- This piece is the cloth on the back of the index finger in an air-driven training glove. It carries the actuator and closes the finger's sleeve.
- Datum: the fingertip end, on the centre line.
- Sleeve: sewn on edge to edge over the first 67 mm. Its outline has a half-elliptical tip 14 mm long, is 21 mm wide, narrows to 19.5 mm at 37 mm, and is 21 mm wide again at its mouth.
- Actuator rail: 15.5 mm wide, lying from 4.5 to 132.5 mm. It is stuck down under its feet only, which leaves five free gaps of 13 mm.
- The root end is sewn to the glove's back panel.
- Motion: the finger curls 165 degrees about joints 8.25 mm below the middle of the cloth's thickness. The cloth may resist with 5 N at most.
- Worn against the skin.
- 20,000 a year.

Curling sets the material. 8.25 mm × 2.88 rad is 24 mm of extra length, and only the five free gaps can give it: 24 / 65 = 37% stretch. I use 1.5 mm nylon-faced neoprene with its greatest stretch along the finger. At an estimated 10 N to double its length it resists with 3.7 N, to be checked on the bought cloth. As it lies against the skin, it must be ordered with nylon on both faces and made without thiourea accelerators, which can cause skin allergy.

The piece is flat, so a steel-rule die cuts it in one stroke. The first 67 mm copy the sleeve's outline, so that the two edges meet in one overcast seam.

Beyond the sleeve it widens to 23 mm at 79 mm, then tapers to 17 mm at the root. That still covers the 15.5 mm rail. The total length is 133.5 mm, 1 mm past the rail's end.

CAD program (build123d, mm):

```python
"""Index back."""

from typing import NamedTuple
from build123d import *

BLUE_T = 1.5  # blue nylon-faced neoprene
GROUPS, BLOCK_L, BASE_L, MOUNT_L, GROUP_L = 5, 14, 12, 7, 13
PITCH = MOUNT_L + GROUP_L
RAIL_L = BLOCK_L + BASE_L + GROUPS * PITCH - MOUNT_L
TAB_L = 4.5


def pose(at, lean, pitch, roll):
    """A place whose X points up the hand and whose Z points to its back, then leant to the little finger, pitched to the palm and rolled to the thumb."""
    return Pos(at) * Rot(0, lean, 0) * Rot(pitch, 0, 0) * Rot(0, 0, roll) * Plane((0, 0, 0), x_dir=(0, 0, 1), z_dir=(0, 1, 0)).location


class Digit(NamedTuple):
    name: str
    place: Location  # of the actuator's tip
    sleeve: tuple  # length, half width and height
    yoke: tuple  # the cloth back beyond the sleeve: distance from the tip, width to the thumb, width to the little finger
    curl: tuple  # range in degrees, from the stretched digit to its pad on the palm
    pivot: tuple
    joint_depth: float  # of the wearer's joints under the actuator's axis, which lies 13.5 above the cloth; it sets how far the cloth must lengthen


TIP_OVER = 9  # a sleeve past its actuator
BACK_END = RAIL_L + TAB_L + 1
FINGER_PIVOT, FINGER_JOINTS = (60, 20), 22.5
THUMB = Digit("Thumb", pose((-51, -58, 252.5), -12.5, 21.5, 98), (63.5, 13, 12), (), (-16, 110), (48, 16), 23.5)
INDEX = Digit("Index", pose((-14, 16, 307), -9.5, 9, 17), (67, 10.5, 17), ((70, 11, 12), (88, 11, 11.5), (108, 10, 10), (BACK_END, 9, 8)), (-15, 165), FINGER_PIVOT, FINGER_JOINTS)
TIP_ROUND = 14
SLEEVE_WIDTHS = ((0, 1), (0.25, 1), (0.55, 0.93), (0.8, 0.97), (1, 1))  # shares of a sleeve's length and width: it is waisted at the finger's last joint
THUMB_WIDTHS = ((0, 10.5), (25, 11.5), (70, 13))


def blend(rows, x):
    """The row at x, on smooth curves that pass through the given rows and never overshoot them."""
    k = max(0, min(sum(r[0] <= x for r in rows) - 1, len(rows) - 2))
    a, b = rows[k], rows[k + 1]
    h = b[0] - a[0]
    t = (x - a[0]) / h

    def slope(i, j):
        rates = [(rows[m + 1][j] - rows[m][j]) / (rows[m + 1][0] - rows[m][0]) for m in (i - 1, i) if 0 <= m < len(rows) - 1]
        p, q = rates[0], rates[-1]
        return 2 * p * q / (p + q) if p * q > 0 else 0

    return [(1 + 2 * t) * (1 - t) ** 2 * a[j] + t * (1 - t) ** 2 * h * slope(k, j) + t * t * (3 - 2 * t) * b[j] + t * t * (t - 1) * h * slope(k + 1, j) for j in range(1, len(a))]


def steps(a, b, count):
    return [a + (b - a) * k / count for k in range(count + 1)]


def half_width(d, x):
    reach, wide, _ = d.sleeve
    return blend(THUMB_WIDTHS, x)[0] if d is THUMB else wide * blend(SLEEVE_WIDTHS, min(x / reach, 1))[0]


def back_pattern(d):
    """A finger's back, in the flat, about the sleeve's tip."""
    reach, wide, _ = d.sleeve
    sides = []
    for side in (-1, 1):
        yoke = [(-TIP_OVER - row[0], side * row[1 if side < 0 else 2]) for row in d.yoke]
        sides.append([*((-x, side * half_width(d, x)) for x in steps(TIP_ROUND, reach, 6)), *yoke])
    with BuildSketch() as pattern:
        with BuildLine():
            for points in sides:
                Spline(*points)
            Line(sides[0][-1], sides[1][-1])
            Line((-TIP_ROUND, -wide), (-TIP_ROUND, wide))
        make_face()
        with Locations((-TIP_ROUND, 0)):
            Ellipse(TIP_ROUND, wide)
    return pattern.sketch


d = INDEX

with BuildPart() as part:
    extrude(back_pattern(d), amount=BLUE_T, dir=(0, 0, 1))

result = part.part
```
